Design the dark vent that decorates the left toe of a rolling toy robot. It sits in a shallow recess of the white foot, 0.35 mm deep and shaped as a trapezoid: about 30.5 mm wide at the top, 24 mm at the bottom, 13 mm high on the inner side and 14.5 mm on the outer. The foot's surface curves round the toe and leans back by some 30°. As the toy steers by running into things, chair rungs and the edges of other toys can strike the vent at up to 0.25 m/s with 550 g behind it. The inside of the foot is open when the vent is fitted. 100,000 a year.

A bump at 0.25 m/s with 0.55 kg carries 0.5 x 0.55 x 0.25² = 17 mJ. That is little, but it comes again and again, so the piece must be backed by the foot and have nothing that can chip. I mould it in black ABS: the colour goes right through, and scuffs stay black.

The back follows the foot with a gap of 0.08 mm, so a blow passes straight into the recess floor. Four level ribs with sloping flanks give the look of a vent without any holes. The piece is about 1.1 mm thick in the valleys and 1.8 mm at the crests, measured square to the leaning face.

The outline stays inside the recess by about 0.55 mm at the lower inner corner and 0.2 mm at the upper outer one, where the foot curves back and the drafts of the two edges close the gap. Both edges run straight back, which lets it drop in from the front despite the curve. Three 2 mm pegs in a row across the middle go through the foot and are upset behind it. They hold both ends of a piece that is twice as wide as it is high.

The model, in CadQuery:

```python
"""Left foot grille."""

import math
import cadquery as cq

PIN_DRAFT = math.tan(math.radians(0.6))  # on bosses and in bores
LEAN = math.tan(math.radians(2))  # of a sculpted skin where it meets its seam
SKIN_GAP = 0.08  # under trim and lenses
BODY_ROWS = [
    (4.3, 59, 39.3, 0.5, 10.5, 0, 36, 0.4), (19.3, 58.7, 39.2, 0.5, 10.5, 0, 35.7, 0.4),  # sole
    (21.6, 58.6, 39.2, 0.5, 10.5, 0, 35.6, 0.4), (22.6, 55, 37.7, 0.45, 10.2, 0, 33.5, 0.4),  # welt
    (37, 54.5, 37.3, 0.3, 8.5, 1, 33.5, 0.5), (47.5, 48, 32.3, 0.4, 6, 3.7, 32, 0.75),  # foot
    (71.5, 46.3, 32.4, 0.4, 6, 13, 29.5, 0.7),  # leg
    (74, 46.1, 32.3, 0.4, 6, 13, 29.3, 0.7), (75, 42.3, 30.2, 0.35, 5.3, 13, 27, 0.6),  # top of the leg
    (85.5, 40, 32.5, 0.45, 2.5, 11.5, 27.5, 0.6),  # belt
    (89, 43.3, 39, 0.2, 1, 9.5, 31.7, 0.7), (100, 42.5, 42, 0.25, 1.7, 2, 32.6, 0.85), (113, 41, 41, 0.3, 1.7, 4, 31.7, 0.85),  # belly
    (115, 41.6, 44, 0.55, 1.5, 3.2, 32.3, 0.85), (130, 41.5, 44, 0.65, 0.5, 0, 32, 0.7), (149.5, 41.3, 39, 0.5, 0, -1.5, 29.5, 0.5), (154.5, 41, 14, 0.6, 0, 0, 14, 0.6),  # chest
    (156, 40.8, 8, 0.6, 0, 0, 8, 0.6), (157, 14, 6, 0.6, 0, 0, 6, 0.6)]  # shoulders
FOOT = (3, 5)  # first and last row
GRILLE, GRILLE_RIBS, GRILLE_SUNK = [(9.6, 43.8), (39.2, 45.6), (36.6, 31.9), (13.6, 31.6)], 4, 0.35
PEG_D, PEG_SEAT, PEG_HEAD = 2.0, 4.0, (3.4, 0.8)  # staked pegs of the black trim
GRILLE_PEGS = [(16.5, 38), (24, 38.5), (31.5, 39)]


def outline(points, radii):
    """A wire in the XY plane: a polygon with rounded corners."""
    face = cq.Face.makeFromWires(cq.Wire.makePolygon([cq.Vector(*p, 0) for p in points], close=True))
    for point, r in zip(points, radii):
        corner = min(face.Vertices(), key=lambda v: (v.Center() - cq.Vector(*point, 0)).Length)
        face = face.fillet2D(r, [corner])
    return face.outerWire()


def prism(wire, near, far, draft):
    """A wire of x and z drawn along y; it shrinks by the draft on its way."""
    end = wire.offset2D(-draft * abs(far - near), "intersection")[0]
    return cq.Solid.makeLoft([
        wire.moved(cq.Plane.named("XZ", (0, near, 0)).location),
        end.moved(cq.Plane.named("XZ", (0, far, 0)).location),
    ])


def inset(profile, wall):
    """A profile of (station, radius) moved inward by wall, with mitred corners."""
    ways = [math.atan2(b[1] - a[1], b[0] - a[0]) for a, b in zip(profile, profile[1:])]
    moved = []
    for (s, r), before, after in zip(profile, ways[:1] + ways, ways + ways[-1:]):
        way, reach = (before + after) / 2, wall / math.cos((after - before) / 2)
        moved.append((s + reach * math.sin(way), r - reach * math.cos(way)))
    return moved


def blend(poles, t):
    """The point or row at t along a Bezier curve."""
    while len(poles) > 1:
        poles = [[a + (b - a) * t for a, b in zip(p, q)] for p, q in zip(poles, poles[1:])]
    return poles[0]


def foot_rows(wall=0):
    """The rows of the front of the foot, wall inside the skin: z, half width, depth, fullness, lobe, dip."""
    rows = [r[:6] for r in BODY_ROWS]
    seam, middle = inset([r[:2] for r in rows], wall), inset([(r[0] - r[5], r[2]) for r in rows], wall)
    moved = [(z, w, d - 0.02 * wall * r[4], r[3], r[4], z - low) for r, (z, w), (low, d) in zip(rows, seam, middle)]
    first, last = FOOT
    return moved[first:last + 1]


def ring(row):
    """The poles of the left half of a row, from the middle to the seam."""
    z, w, d, full, lobe, dip = row
    plan = [(0, d), ((0.31 - 0.012 * lobe) * w, d + 1.1 * lobe), ((0.63 + 0.1 * full - 0.01 * lobe) * w, (0.88 + 0.2 * full) * d + 2 * lobe),
            ((0.88 + 0.1 * full - 0.004 * lobe) * w, (0.63 + 0.3 * full) * d + 1.2 * lobe), (w - (LEAN + 0.012 * lobe) * 0.35 * d, (0.31 + 0.1 * full) * d), (w, 0)]
    return [(x, -depth, z - dip * (1 - x / w)) for x, depth in plan]


def across(zone, v):
    """The poles of the curve at v between the first and the last row of a zone."""
    return [blend([row[k] for row in zone], v) for k in range(6)]


def skin(zone, steps=16):
    """A solid under a Bezier zone, back to the seam and the middle of the body."""
    sections = []
    for i in range(steps + 1):
        poles = [cq.Vector(*p) for p in across(zone, i / steps)]
        middle = cq.Vector(0, 0, poles[0].z)
        sections.append(cq.Wire.assembleEdges([
            cq.Edge.makeBezier(poles),
            cq.Edge.makeLine(poles[-1], middle),
            cq.Edge.makeLine(middle, poles[0]),
        ]))
    return cq.Solid.makeLoft(sections)


def spot(zone, x, z):
    """The y of a zone at x and z."""
    point = lambda u, v: blend(across(zone, v), u)
    u = v = 0.5
    for _ in range(12):
        p, pu, pv = point(u, v), point(u + 1e-4, v), point(u, v + 1e-4)
        a, b, c, d = [(q[k] - p[k]) * 1e4 for k in (0, 2) for q in (pu, pv)]
        ex, ez = abs(x) - p[0], z - p[2]
        u, v = u + (d * ex - b * ez) / (a * d - b * c), v + (a * ez - c * ex) / (a * d - b * c)
    return point(u, v)[1]


def peg_seat(zone, x, z):
    """The y of the flat inside a front shell on which a trim's peg is staked."""
    return round(spot(zone, x, z) + PEG_SEAT + 0.03 * abs(x), 1)


def peg(x, z, root, seat):
    """A peg from its root through to the seat, with its head."""
    r, (head, high) = PEG_D / 2, PEG_HEAD
    return (
        cq.Workplane("XY", origin=(x, 0, z))
        .moveTo(0, root)
        .lineTo(r + PIN_DRAFT * (seat - root), root)
        .lineTo(r, seat)
        .lineTo(head / 2, seat)
        .lineTo(head / 2, seat + high - 0.6)
        .tangentArcPoint((-0.6, 0.6))
        .lineTo(0, seat + high)
        .close()
        .revolve(360, (0, 0, 0), (0, 1, 0))
    )


foot = foot_rows()
row = lambda t, lift: ring(blend([(z, w + lift, d + lift, *rest) for z, w, d, *rest in foot], t))
ribs = [
    skin([row(0.315 + 0.67 * (k + step) / GRILLE_RIBS, lift) for step, lift in ((0, 0.95), (0.15, 2.1), (0.85, 2.1), (1, 0.95))])
    for k in range(GRILLE_RIBS)
]
sunk = skin([ring(r) for r in foot_rows(GRILLE_SUNK - SKIN_GAP)])

grille = (
    cq.Workplane(obj=prism(outline(GRILLE, (0.8, 0.8, 2, 2.5)), -25, -54, PIN_DRAFT))
    .intersect(ribs[0].fuse(*ribs[1:]), clean=False)
    .cut(sunk, clean=False)
)

face = [ring(r) for r in foot]
for x, z in GRILLE_PEGS:
    grille = grille.union(peg(x, z, spot(face, x, z) - 0.4, peg_seat(face, x, z)), clean=False)

result = grille
```
